- Last wheel of the travel drive in an orbital welding carriage; it turns the driven axle.
- The gearmotor gives 4.5 N m, and 6.8 N m for a short time, through an 18-tooth pinion, module 1, 20°. An idler sits between, and is placed to suit this wheel.
- The axle needs 8 N m steadily and sees 12 N m at peak.
- Axle end: 11.96 mm across, with a 4 mm wide parallel key standing 1.5 mm proud along the whole seat.
- Room: a round pocket 40 mm across and 8.5 mm deep, centred on the axle; its walls keep the wheel in place endwise.
- Speed: 8 rpm, both ways.
- Quantity: 60 a year.

Torque sets the lower limit: 8 / 4.5 × 18 = 32 teeth before losses. The pocket sets the upper one, since 38 teeth would measure 40 mm and touch it. With 36 teeth the wheel is 38 mm across, clears the pocket by 1 mm all round, and gives 9 N m less losses. For a short time it gives 13.6 N m less losses, which covers the peak of 12.

The face is 7.5 mm wide in the 8.5 mm pocket. At 12 N m the tooth force is 12 / 0.018 = 667 N, or about 237 MPa at the root, and the key's flank bears 2,000 / (7.5 × 1.5) = 178 MPa. Both suit 42CrMo4.

The blank is turned and bored 12 mm, hobbed, and the keyway broached 1.8 mm deep. Almost 9 mm of metal remains between keyway and tooth roots, so a hub is not needed. It slides off the axle for repair.

CAD program (CadQuery, mm):

```python
"""Axle gear."""

from math import acos, cos, degrees, pi, radians, sin, tan
import cadquery as cq

LEAD_IN = 0.3
AXLE_BEARING = (12, 24, 6, 15.8)  # 6901: bore, outside, width, inner ring
TRAVEL_TEETH = (18, 48, 36)  # motor, idler, axle
GEAR_FACE = 7.5
GEAR_SEAT = AXLE_BEARING[0]
AXLE_KEY = (4, 10, 2.5, 1.8)
BACKLASH = 0.08


def polar(r, angle):
    return r * cos(radians(angle)), r * sin(radians(angle))


def turn(profile):
    """Revolves (diameter, z) points about z."""
    points = [(d / 2, z) for d, z in profile]
    return cq.Workplane("XZ").polyline(points).close().revolve(360, (0, 0, 0), (0, 1, 0))


def involute_teeth(sketch, module, count):
    """The outline of a 20 degree spur gear with one tooth on +x."""
    pitch, alpha = module * count / 2, radians(20)
    base, tip, root = pitch * cos(alpha), pitch + module, pitch - 1.25 * module

    def half(r):
        phi = acos(min(base / r, 1))
        return degrees((pi * module - BACKLASH) / (4 * pitch) + tan(alpha) - alpha - tan(phi) + phi)

    middle = (2 * base + tip) / 3 + 0.2 * module
    foot = half(base)
    sketch = sketch.moveTo(*polar(root, -foot))
    for k in range(count):
        mid = 360 * k / count
        sketch = (
            sketch.lineTo(*polar(base, mid - foot))
            .threePointArc(polar(middle, mid - half(middle)), polar(tip, mid - half(tip)))
            .threePointArc(polar(tip, mid), polar(tip, mid + half(tip)))
            .threePointArc(polar(middle, mid + half(middle)), polar(base, mid + foot))
            .lineTo(*polar(root, mid + foot))
            .threePointArc(polar(root, mid + 180 / count), polar(root, mid + 360 / count - foot))
        )
    return sketch.close()


def hob(module, count, height):
    """The tooth gaps to cut into a turned blank."""
    rim = cq.Workplane("XY").circle(module * (count / 2 + 2))
    return involute_teeth(rim, module, count).extrude(height)


def keyway(bore, key, height):
    return cq.Workplane("XY").box(bore / 2 + key[3], key[0], height, centered=(False, True, False))


def gear_blank(module, count):
    return module * (count + 2)


def make_axle_gear():
    outside = gear_blank(1, TRAVEL_TEETH[2])
    blank = turn([
        (outside - 2 * LEAD_IN, 0),
        (outside, LEAD_IN),
        (outside, GEAR_FACE - LEAD_IN),
        (outside - 2 * LEAD_IN, GEAR_FACE),
        (GEAR_SEAT + 2 * LEAD_IN, GEAR_FACE),
        (GEAR_SEAT, GEAR_FACE - LEAD_IN),
        (GEAR_SEAT, LEAD_IN),
        (GEAR_SEAT + 2 * LEAD_IN, 0),
    ])
    return (
        blank.cut(hob(1, TRAVEL_TEETH[2], GEAR_FACE))
        .cut(keyway(GEAR_SEAT, AXLE_KEY, GEAR_FACE))
    )


result = make_axle_gear()
```
